An outdoor rover's arm controller sits in the hull, and its leads rise through an opening in the deck. This part roofs that opening over and carries two cable glands and an antenna. Datum: centre of the opening, deck's top face; x across, y to the rear.
- Opening 570 across by 596 long.
- Foam strip round it, 660 × 632 outside, held at 2 thick by spacer rings at six M6 threads: x ±316, y −270, 0 and 270.
- Leads inside stand up to 80 above the deck. The one to the M25 gland is 11 thick. The one to the M40 gland is 24 thick and rises straight from its terminal, right under the gland.
- On top: M25 gland at (20, −220), M40 gland at (75, −65), M25 antenna at (0, 220). Their necks reach 14 below the top face.
- Free space: x ±360, y −320 to 380.
- Rain and dust, IP54. 20 a year.

The cover has to shed rain, hold three fittings and come off with six screws. One blank of 2 mm DC01, laser cut and folded, gives roof, four walls and two feet without any tool. The four corners are welded shut, because an open fold would let rain in. The side walls end 5 above the foam, where they bend out into the feet. If these bends were shorter than the walls, and the front and back walls had straight ends, each corner would keep a hole about 5 high and up to 6 wide at its bottom, which a seam between the walls doesn't reach. So the bends and feet are as long as the side walls, and the front and back walls widen by 6 at each bottom corner, to cover the bends' ends. That leaves less than 0.5 between the sheets there, which the seam closes. The weld is dressed flush with the feet's underside so that it beds on the foam. The front and back walls are folded before the side walls, so that they can be bent a little past square without striking the feet.

The box is 594 wide and 620 long, so its walls stand outside the opening and over the foam. The side walls turn out into feet that end at x ±330, with the screws 14 in from the edge. The front and back walls have no feet and come down edge-on to the foam.

The top is 130 above the deck. That leaves 36 between the leads and the glands' necks, so the 11 thick lead can bend on its way in, at three diameters or 33. The 24 thick lead would need 72 and can't bend there; it has to come straight up into its gland. The holes are 25.3 and 40.3, easy fits for the M25 and M40 necks, which are held by lock nuts.

The model, in FreeCAD:

```python
"""Locker. Its four corners are welded shut.
The origin is the rover's, on the floor: the centre of the opening, on the deck's top face, lies at (0, 640, 880)."""

import math
import FreeCAD as App
import Part
from FreeCAD import Vector

DECK_Z = 880
PANEL_T = 2
GASKET_GAP = 2
LOCKER = (594, 330, 950, 1010)          # rear compartment: width, front, back, top
CORNER_LIP = 6                          # widens the front and back walls at the bottom, to cover the ends of the feet's bends
CLEAR = {3: 3.4, 4: 4.5, 5: 5.5, 6: 6.6, 8: 9, 10: 11, 12: 13.5, 16: 17.5}
X = Vector(1, 0, 0)
Z = Vector(0, 0, 1)


def holes(points, z, diameter, depth):
    """Cutters that go down from the height z."""
    return [Part.makeCylinder(diameter / 2, depth, Vector(x, y, z - depth)) for x, y in points]


def bend(place, a, b, angle, thickness):
    """Folds a sheet down from its edge a to b (metal on the left, outer face on the place) at an inner radius of one and a half thicknesses.
    Gives the bend and the place of the flange: x runs from a to b, and the flange lies at -y."""
    run = math.dist(a, b)
    direction = math.degrees(math.atan2(b[1] - a[1], b[0] - a[0]))
    edge = place * App.Placement(Vector(*a, 0), App.Rotation(Z, direction))
    centre = Vector(0, 0, -2.5 * thickness if angle > 0 else 1.5 * thickness)
    strip = Part.Face(Part.makePolygon([
        Vector(0, 0, 0), Vector(run, 0, 0), Vector(run, 0, -thickness), Vector(0, 0, -thickness), Vector(0, 0, 0)]))
    fold = strip.revolve(centre, X * math.copysign(1, angle), abs(angle))
    flange = edge * App.Placement(Vector(0, 0, 0), App.Rotation(X, angle), centre)
    return fold.transformed(edge.toMatrix()), flange


def setback(angle, thickness):
    """What a bend takes from each outer face."""
    return (2.5 if angle > 0 else 1.5) * thickness * math.tan(math.radians(abs(angle) / 2))


def sheet(place, points, thickness, radius=0, only=()):
    """A flat sheet with its outer face on the place; radius rounds the numbered corners."""
    corners = [Vector(u, v, 0) for u, v in points]
    plate = Part.Face(Part.makePolygon([*corners, corners[0]])).extrude(Vector(0, 0, -thickness))
    if radius:
        middles = [corners[k] - Z * (thickness / 2) for k in only]
        plate = plate.makeFillet(radius, [e for e in plate.Edges if any((e.CenterOfMass - m).Length < 1e-4 for m in middles)])
    return plate.transformed(place.toMatrix())


LOCKER_Y = (LOCKER[1] + LOCKER[2]) / 2
LOCKER_BOLTS = [(s * 316, LOCKER_Y + y) for s in (-1, 1) for y in (-270, 0, 270)]
DATA_GLAND, POWER_GLAND, ANTENNA_AT = (20, 420), (75, 575), (0, 860)

t, edge = PANEL_T, setback(90, PANEL_T)
width, front, back, top = LOCKER
half, height = width / 2 - edge, top - DECK_Z - GASKET_GAP
roof = App.Placement(Vector(0, 0, top), App.Rotation())

rim = [(-half, front + edge), (half, front + edge), (half, back - edge), (-half, back - edge)]
parts = [sheet(roof, rim, t)]
for k, (a, b) in enumerate(zip(rim, rim[1:] + rim[:1])):
    fold, wall = bend(roof, a, b, 90, t)
    run = math.dist(a, b)
    drop = height - edge - (t + setback(-90, t) if k % 2 else 0)
    end = [(0, 0), (-2.7, -4), *([(-2.7, -drop)] if k % 2 else [(-2.7, CORNER_LIP - drop), (-2.7 - CORNER_LIP, -drop)])]
    parts += [fold, sheet(wall, [*end, *((run - u, v) for u, v in end[::-1])], t)]
    if k % 2:
        fold, foot = bend(wall, (-2.7, -drop), (run + 2.7, -drop), -90, t)      # as long as the wall
        parts += [fold, sheet(foot, [(0, 0), (0, -30), (run + 5.4, -30), (run + 5.4, 0)], t, 6, (1, 2))]
locker = parts[0].multiFuse(parts[1:]).removeSplitter()

locker = locker.cut([
    *holes(LOCKER_BOLTS, DECK_Z + GASKET_GAP + t, CLEAR[6], t),
    *holes([DATA_GLAND, ANTENNA_AT], top, 25.3, t),
    *holes([POWER_GLAND], top, 40.3, t),
])

result = locker
Part.show(result)
```
